A tube is wanted to carry the shield of a 5 kV feedthrough from its jack into vacuum, and to hold the main ceramic. Heights start at the seat floor in the jack shell.

- Shell, stainless: 11.6 mm bore, 3 mm deep; air on both sides of this joint.
- Main ceramic, alumina: metallised band 10.75 mm across and 2.5 mm long, underside at 5.5. It goes in from above and needs a leak-tight seat.
- Live cap on the axis: 5.8 mm across, from 16.1 to 18.9. Keep 2.3 mm of vacuum round it.
- Kovar ring above: 11.9 mm hole, underside at 18.0, with a 0.5 mm lip up to 20.3. It needs a stop and a leak-tight joint.
- A ceramic bore of 12.8 mm must slide over the tube.

The shell passes on 100 N sideways, acting 13 mm below the floor. Bake: 450 °C. Yearly need: 1,000.

The tube grips alumina, so it is Kovar, turned from bar and nickel-plated except for the lip.

Its 11.58 mm foot is brazed into the shell. The faster-growing stainless lies outside, so 0.02 mm of play is enough when cold. The foot's bore is 10 mm up to a ledge at 5.5, where the ceramic rests. The ledge lies 2.5 mm above the shell's rim, a free length that separates the seal from the stainless. Above the ledge the bore is 10.8 mm. This leaves a 0.39 mm wall that shrinks onto the ceramic, and 2.5 mm round the live cap.

From about 10.5 upwards the tube is 12.5 mm outside, which still passes the 12.8 mm bore. It ends in a shoulder at 18.0 that stops the ring. The 11.85 mm lip above ends flush with the ring's lip for an edge weld. The side load gives about 3,330 / 50.6 = 66 MPa there.

The model, in build123d:

```python
"""Shield sleeve. Carries the shield from the shell to the weld ring, which seats on its shoulder."""

from build123d import *

PLAY = 0.05  # on the diameter, between the lip and the ring's hole; their edges are welded
SHELL_PLAY = 0.02  # stainless round Kovar: opens by 0.07 in the furnace
BREAK = 0.15  # ceramic edges, and edges that sit in a turned corner
SHELL_L, SHELL_SEAT_D, SHELL_SEAT_L = 17, 11.6, 3
BODY_Z = 13.25
FLOOR = 0.5
SKIRT_DEPTH = 1.3
RING_DEPTH = 5.2
RING_HOLE, RING_LIP_TO = 11.9, 7.5
OUTER_L = 14.35
FOOT_BORE, LEDGE_Z, SHIELD_BORE = 10, 5.5, 10.8
FOOT_L, SHIELD_D = 10, 12.5
FOOT_D, SHIELD_LIP_D = SHELL_SEAT_D - SHELL_PLAY, RING_HOLE - PLAY
SHIELD_Z = SHELL_L - SHELL_SEAT_L
OUTER_Z = BODY_Z + FLOOR
RING_Z = OUTER_Z + OUTER_L - SKIRT_DEPTH
SHIELD_LIP_FROM, SHIELD_L = RING_Z + RING_DEPTH - SHIELD_Z, RING_Z + RING_LIP_TO - SHIELD_Z


def half_section(outside, inside):
    """The sketch to revolve: two rows of (diameter, z) corners, each from the air end up."""
    with BuildSketch(Plane.XZ) as sketch:
        Polygon(*[(d / 2, z) for d, z in outside + inside[::-1]], align=None)
    return sketch.sketch


def rims(piece, *corners):
    """The round edges at these (diameter, z) corners."""
    return [edge for edge in piece.edges().filter_by(GeomType.CIRCLE) for d, z in corners
            if abs(edge.radius - d / 2) + abs(edge.arc_center.Z - z) < 0.001]


outside = [(FOOT_D, 0), (FOOT_D, FOOT_L), (SHIELD_D, FOOT_L + (SHIELD_D - FOOT_D) / 2),
           (SHIELD_D, SHIELD_LIP_FROM), (SHIELD_LIP_D, SHIELD_LIP_FROM), (SHIELD_LIP_D, SHIELD_L)]
inside = [(FOOT_BORE, 0), (FOOT_BORE, LEDGE_Z), (SHIELD_BORE, LEDGE_Z), (SHIELD_BORE, SHIELD_L)]
with BuildPart() as sleeve:
    revolve(half_section(outside, inside), Axis.Z)
    chamfer(rims(sleeve, outside[0]), BREAK)

result = sleeve.part
```
